Vacuum valve, ejector and two pressure sensors have to hang on the side of a shelf on a robot's head. The shelf's side face is upright, with two M3 threads 40 mm apart on a level line; take the first as datum. The valve, 24 wide, 24 high and 76 long, of which the coils at one end take 20, carries the ejector on top, and two M3 x 30 screws, 22 mm apart, go down through both, with 26.5 mm between their heads and the valve's underside. The sensors, 24 x 17 mm and 18.5 mm high, go underneath with their ports facing away from the shelf and their leads down, on two M3 x 20 screws each, 16 mm apart, with 16.5 mm between the heads and the sensor's top. All four weigh 0.15 kg and are shaken at 35 m/s². Valve and sensors must not be touched by each other's screws. 60 robots a year, one piece each.

At 0.15 kg x 35 m/s² the load is only 5 N, so room for the threads sets the thickness. I bend an angle from 4 mm stainless 304: M3 tapped straight into it has eight turns, and no nuts get between valve and sensors.

The 4 mm also keeps the screws apart. The valve's 30 mm screws pass 26.5 mm of valve and ejector and end 0.5 mm inside the underside. The sensors' 20 mm screws pass 16.5 mm of sensor and end 0.5 mm inside the top. One sensor's screws enter from below midway between the valve's two, 11 mm along from either; the other's stay 17 mm from the nearer one.

The ledge is 34 mm wide, enough for the 24 mm units beside the bend, and 60 mm long. The valve overhangs one end by 18 mm, which it can, as both its screws sit on the ledge. The upright is 36 mm high, with two 3.4 mm holes 30 mm above the ledge's underside.

The model, in CadQuery:

```python
"""Valve bracket.

The origin lies on the shelf's side face, level with the ledge's underside; the first thread is at (0, 10, 30).
x points into the shelf, y towards the second thread, z up.
"""

import cadquery as cq

CLEAR = {2.5: 2.9, 3: 3.4, 4: 4.5, 5: 5.5, 6: 6.6, 8: 9}
THICK_SHEET = 4
LEDGE_W, LEDGE_L, LEDGE_H, LEDGE_SCREWS = 34, 60, 36, [(10, 30), (50, 30)]  # the valve bracket
EJECTOR_AT = (-24.5, 29)
VALVE_SCREWS = [(EJECTOR_AT[0], y) for y in (26, 48)]
GAUGE_PITCH = 16
GAUGES = [(-21, 9), (-21, 37)]


def pair_u(centre, pitch):
    return [(centre[0] + u, centre[1]) for u in (-pitch / 2, pitch / 2)]


t = THICK_SHEET
bracket = (
    cq.Workplane("XZ")
    .moveTo(-LEDGE_W, 0)
    .lineTo(-2 * t, 0)
    .tangentArcPoint((0, 2 * t), relative=False)
    .lineTo(0, LEDGE_H)
    .lineTo(-t, LEDGE_H)
    .lineTo(-t, 2 * t)
    .tangentArcPoint((-2 * t, t), relative=False)
    .lineTo(-LEDGE_W, t)
    .close()
    .extrude(-LEDGE_L)
)
bracket = (
    bracket.copyWorkplane(cq.Workplane("YZ"))
    .pushPoints(LEDGE_SCREWS)
    .circle(CLEAR[3] / 2)
    .cutBlind(-t)
)
bracket = (
    bracket.copyWorkplane(cq.Workplane("XY"))
    .pushPoints(VALVE_SCREWS + [p for at in GAUGES for p in pair_u(at, GAUGE_PITCH)])
    .circle(3 / 2)
    .cutBlind(t)
)

result = bracket
```
